Design the body of one swinging jaw for a tomato-picking head: 30 a year of this hand.

Datum is the pivot axis at the head frame's underside. Distances run toward the tip, depths down. The pivot is an 8 mm shoulder, 30 long; the swing is 3.8 degrees. A belt, 75 wide and 2 thick, with a 3 x 1.2 rib inside at mid-width, runs from 2 above to 73 deep. It turns round a 14 mm roller at 48 and a 10 mm idler on a 4 mm pin at 247, which needs ±1.5 for tension.

A 22 mm gearmotor (12 mm boss, two M2.5 on 17) hangs below, its face 81 deep. A separate arm closes the top, 3 above. A spring 11 across pushes outward with 50 N, 28 behind the pivot and 19 deep. A cam pushes 31 ahead, 21 inboard, 15 to 23 deep. Fruit of 35 mm must drop past between 62 and 195.

Shut, the jaw leans 5 degrees inboard and its inner flank rests on the frame's tongue, which ends 34.5 ahead. A shoulder screw, 6 x 16, stands out from the frame 24 ahead and 5.5 deep and passes through the jaw; its 10 mm head, seated 2 outboard of the pivot, ends the opening. A 1.5 mm plate covers the outer side, on two screws 20 and 207 ahead, 77.5 deep.

Pivot, motor seat, spring cup and cam pad all have to stay in line, so I make them one piece in sintered PA12 and ream only the pivot's eye and two dowel holes for the top arm.

The eye is 29.3 mm long and bored 8.1. That length matters: 0.12 mm of play over 29.3 lets the tip droop about 1 mm, and a short eye would multiply it.

A spine stands 0.3 mm behind the belt's straight runs and backs it where fruit is squeezed. A groove in it clears the rib. The spring's 50 N makes only 50 x 28 / 247 = 5.7 N at the tip, so I pocket the spine between its screws down to 2.7 mm walls, 1.5 at the groove.

The foot is 7 mm thick and carries the motor. Between 62 and 195 mm it draws in nearly to the spine's width, behind the belt, so that fruit falls past it. At the tip a slot gives the idler's pin its ±1.5 mm.

The hole for the stop screw is 8 mm, and widens to 9 mm over the 6 mm next to the inner flank. With the jaw shut, the screw lies 0.99 mm off centre at that flank, and a plain 8 mm hole would leave it 1.00. Sintering does not hold that: a hole 0.2 mm undersize could keep the tip nearly 2 mm open. The wider mouth leaves the screw's shoulder 0.5 mm free at its tightest.

CAD program (FreeCAD, mm):

```python
"""Belt carrier: the body of one jaw, here called a cassette.

The origin is on the pivot's axis, 4 mm above the head frame's underside, so a depth is -4 - z. The tip lies toward -y, and inboard is -x.
"""

import math
import FreeCAD as App
import Part
from FreeCAD import Vector

FLOOR = 4
JAW_PIVOT, JAW_ANGLE, JAW_L, JAW_OPEN = (34, -19), 5, 247, 3.8  # the belts' noses stand 11 apart when shut, 41 when the cam spreads them and 44 at the stops
PIVOT_BORE = 8.1
DRIVE_AT = 48
DRIVE_D = 14
IDLER_D = 10
ARM_T = 7
CARRIER_Z = -85
TOP_ARM_Z = -1
BELT_W = 75
JAW_W = (10.5, 8)  # half widths at the pivot and at the nose
SIDE_SCREWS = [(v, z) for v in (-20, -207) for z in (-81.5, 2.5)]
TOP_ARM_SCREWS, ARM_DOWELS, ARM_DOWEL = [-33, -75, -140, -225], [-67, -233], (3, 8)
BELT_RIB, RIB_GROOVE = (3, 1.2), (3.6, 1.5)  # width and depth: a rib inside each belt runs in grooves of rollers and spine
TAKE_UP, TAKE_UP_Z = 1.5, (-81.5, 2.5)  # two screws in the nose draw the idler's pin this far either way, and so set tension and tracking
SPRING_AT, SPRING_Z, SPRING_SEAT = 28, -23, 15  # a spring pushes each cassette's tail outward
SPRING_D = 11
SPRING_L = 24
CAM_Z = -27
CAM_T = 8
CAM_PAD, CAM_PAD_Y = 21, (-39, -27)  # where it bears on a cassette
JAW_STOP_AT = -24
JAW_STOP_Z = -9.5
JAW_STOP_L = 16
STOP_LUG_X = 20
DROP = (-195, -62)  # where fruit of 20 to 35 mm falls out of the belts
NICHE_Z = (-36, -10)
RIGHT = Vector(1, 0, 0)
FRONT = Vector(0, -1, 0)
CLEAR = {2: 2.4, 2.2: 2.5, 2.5: 2.9, 2.9: 3.3, 3: 3.4, 4: 4.5, 5: 5.5, 6: 6.6, 8: 9, 10: 11}
PILOT_HOLE = {2.2: 1.7, 2.9: 2.3}  # for tapping screws in nylon


def sin(a):
    return math.sin(math.radians(a))


def cos(a):
    return math.cos(math.radians(a))


def tan(a):
    return math.tan(math.radians(a))


def ring(d, count, start=0):
    return [(d / 2 * cos(start + 360 * k / count), d / 2 * sin(start + 360 * k / count)) for k in range(count)]


def span(x0, x1, y0, y1, z0, z1):
    return Part.makeBox(x1 - x0, y1 - y0, z1 - z0, Vector(x0, y0, z0))


def disc(d, z0, z1, at=((0, 0),)):
    return [Part.makeCylinder(d / 2, z1 - z0, Vector(x, y, z0)) for x, y in at]


def hole(d, depth, point, out, over=0):
    """A drill's way into a face at a point, where out points out of the material."""
    return Part.makeCylinder(d / 2, depth + over, point + out * over, out * -1)


def outline(points):
    """A face from corners (u, v) or (u, v, radius)."""
    corners = []
    for i, p in enumerate(points):
        q, n = points[i - 1], points[(i + 1) % len(points)]
        r = p[2] if len(p) > 2 else 0
        at = Vector(p[0], p[1], 0)
        before = Vector(q[0] - p[0], q[1] - p[1], 0).normalize()
        after = Vector(n[0] - p[0], n[1] - p[1], 0).normalize()
        half = before.getAngle(after) / 2
        middle = (before + after).normalize()
        reach = r / math.tan(half)
        corners.append((r, at + before * reach, at + middle * (r / math.sin(half) - r), at + after * reach))
    edges = []
    for i, (r, start, middle, end) in enumerate(corners):
        if r:
            edges.append(Part.Arc(start, middle, end).toShape())
        edges.append(Part.LineSegment(end, corners[(i + 1) % len(corners)][1]).toShape())
    return Part.Face(Part.Wire(edges))


def oblong(x0, x1, y0, y1, r=0):
    return outline([(x0, y0, r), (x1, y0, r), (x1, y1, r), (x0, y1, r)])


def mirrored(points):
    """The right half of a symmetric outline, completed."""
    return [*points, *[(-p[0], *p[1:]) for p in reversed(points)]]


def slab(face, z0, z1):
    return face.translated(Vector(0, 0, z0)).extrude(Vector(0, 0, z1 - z0))


GEARMOTOR_BOSS = 12  # centring boss diameter
GEARMOTOR_PCD = 17  # bolt circle

JAW = App.Placement(Vector(*JAW_PIVOT, 0), App.Rotation(Vector(0, 0, 1), -JAW_ANGLE))
JAW_SPLAY = math.degrees(math.atan((JAW_W[0] - JAW_W[1]) / JAW_L))
BELT_Z = CARRIER_Z + ARM_T + 1
GEARMOTOR_SCREWS = ring(GEARMOTOR_PCD, 2, 45)
MOTOR_SCREWS = [(x, y - DRIVE_AT) for x, y in GEARMOTOR_SCREWS]
PIVOT_TOP = -FLOOR - 0.6
PIVOT_EYE = 29.3
IDLER_PIN = 4
RIB_Z = BELT_Z + BELT_W / 2
NOSE_SCREWS = [Vector(0, -JAW_L - 6, z) for z in TAKE_UP_Z]
SPRING = Vector(SPRING_SEAT, JAW_PIVOT[1] + SPRING_AT, SPRING_Z)


def side_screws():
    """Places on the cassette's outer flank."""
    return [Vector(JAW_W[0] + v * sin(JAW_SPLAY), v * cos(JAW_SPLAY), z) for v, z in SIDE_SCREWS]


def jaw_half(y):
    return JAW_W[0] + y * tan(JAW_SPLAY)


def jaw_plan(y1, grow=0):
    return outline(mirrored([(jaw_half(-JAW_L - 6) + grow, -JAW_L - 6, 6), (jaw_half(y1) + grow, y1, 2)]))


JAW_STOP_FLOOR = STOP_LUG_X + JAW_STOP_L - JAW_PIVOT[0] - (JAW_STOP_AT + 5) * sin(JAW_ANGLE - JAW_OPEN)  # meets the stop screw's head when the cassette is open


def take_up_slot(z0, z1, screw):
    r = (IDLER_PIN + 0.2) / 2
    y0, y1 = -JAW_L - TAKE_UP, -JAW_L + TAKE_UP
    slot = Part.Wire([
        Part.LineSegment(Vector(r, y0, 0), Vector(r, y1, 0)).toShape(),
        Part.Arc(Vector(r, y1, 0), Vector(0, y1 + r, 0), Vector(-r, y1, 0)).toShape(),
        Part.LineSegment(Vector(-r, y1, 0), Vector(-r, y0, 0)).toShape(),
        Part.Arc(Vector(-r, y0, 0), Vector(0, y0 - r, 0), Vector(r, y0, 0)).toShape(),
    ])
    return [slab(Part.Face(slot), z0, z1), hole(CLEAR[2], 6, screw, FRONT)]


def make_belt_carrier():
    bed = lambda y: (DRIVE_D + (y + DRIVE_AT) * (DRIVE_D - IDLER_D) / (JAW_L - DRIVE_AT)) / 2 - 0.3
    y0, y1, deck = -JAW_L + IDLER_D / 2 + 2, -DRIVE_AT - 12, CARRIER_Z + ARM_T

    carrier = slab(jaw_plan(-12), CARRIER_Z, TOP_ARM_Z)
    carrier = carrier.cut(span(-20, 20, -JAW_L - 10, -DRIVE_AT + 11.5, deck, TOP_ARM_Z))
    carrier = carrier.cut(span(-20, 20, -16, 0, PIVOT_TOP, TOP_ARM_Z))
    for s in (1, -1):  # the foot stands back behind the belt, so that fruit falls past it
        waist = [(jaw_half(DROP[0]) + 1, DROP[0] - 8), *[(bed(y) + 1, y) for y in DROP], (jaw_half(DROP[1]) + 1, DROP[1] + 4)]
        carrier = carrier.cut(slab(outline([(s * x, y) for x, y in waist]), CARRIER_Z, deck))

    carrier = carrier.fuse(slab(oblong(-7, 7, -14, 7, 6), PIVOT_TOP - PIVOT_EYE, PIVOT_TOP))  # the pivot's eye
    carrier = carrier.fuse(slab(oblong(-7, 5, 0, SPRING_AT + 8.5, 2), PIVOT_TOP - PIVOT_EYE, NICHE_Z[1] - 2))  # the tail, with the spring's cup
    to_jaw = JAW.inverse()
    carrier = carrier.cut(hole(SPRING_D + 1, 12, to_jaw.multVec(SPRING + RIGHT * SPRING_L), to_jaw.Rotation.multVec(RIGHT)))
    carrier = carrier.fuse(slab(oblong(-CAM_PAD, -8, *CAM_PAD_Y, 1), CAM_Z, CAM_Z + CAM_T + 1))
    carrier = carrier.fuse(slab(outline(mirrored([(bed(y0), y0, 2), (bed(y1), y1, 2)])), deck, TOP_ARM_Z))  # backs the belt
    carrier = carrier.removeSplitter()

    for a, b in zip(TOP_ARM_SCREWS[1:], TOP_ARM_SCREWS[2:]):
        carrier = carrier.cut(slab(outline(mirrored([(bed(b) - 2.7, b + 6, 1.5), (bed(a) - 2.7, a - 6, 1.5)])), CARRIER_Z, TOP_ARM_Z))
    for s in (1, -1):  # the rib's way
        way = [(bed(y0) - BELT_RIB[1], y0), (bed(y1) - BELT_RIB[1], y1), (JAW_W[0], y1), (JAW_W[0], y0)]
        carrier = carrier.cut(slab(outline([(s * x, y) for x, y in way]), RIB_Z - RIB_GROOVE[0] / 2 - 0.3, RIB_Z + RIB_GROOVE[0] / 2 + 0.3))

    stop = lambda x: Vector(x, JAW_STOP_AT, JAW_STOP_Z)
    cuts = [
        *disc(PIVOT_BORE, CARRIER_Z, 0),
        *disc(GEARMOTOR_BOSS + 0.3, CARRIER_Z, CARRIER_Z + 2.3, [(0, -DRIVE_AT)]),
        *disc(9, CARRIER_Z, deck, [(0, -DRIVE_AT)]),
        *disc(CLEAR[2.5], CARRIER_Z, deck, MOTOR_SCREWS),
        *disc(5, deck - 2.5, deck, MOTOR_SCREWS),
        *disc(ARM_DOWEL[0], TOP_ARM_Z - ARM_DOWEL[1] / 2, TOP_ARM_Z, [(0, y) for y in ARM_DOWELS]),
        *disc(PILOT_HOLE[2.9], TOP_ARM_Z - 10, TOP_ARM_Z, [(0, y) for y in TOP_ARM_SCREWS]),
        # the stop screw's way, and room for its head
        hole(8, 2 * JAW_W[0], stop(JAW_STOP_FLOOR), RIGHT),
        hole(9, JAW_W[0], stop(6 - jaw_half(JAW_STOP_AT)), RIGHT),  # wider by the inner flank, where the screw lies 0.99 off centre when the cassette is shut
        hole(12, 0, stop(JAW_STOP_FLOOR), RIGHT, JAW_W[0]),
    ]
    flank = Vector(cos(JAW_SPLAY), -sin(JAW_SPLAY), 0)
    cuts += [hole(PILOT_HOLE[2.2], 6.5, p, flank) for p in side_screws() if p.z < TOP_ARM_Z]
    cuts += take_up_slot(CARRIER_Z, deck, NOSE_SCREWS[0])
    for tool in cuts:
        carrier = carrier.cut(tool)
    return carrier.removeSplitter()


result = make_belt_carrier()
Part.show(result)
```
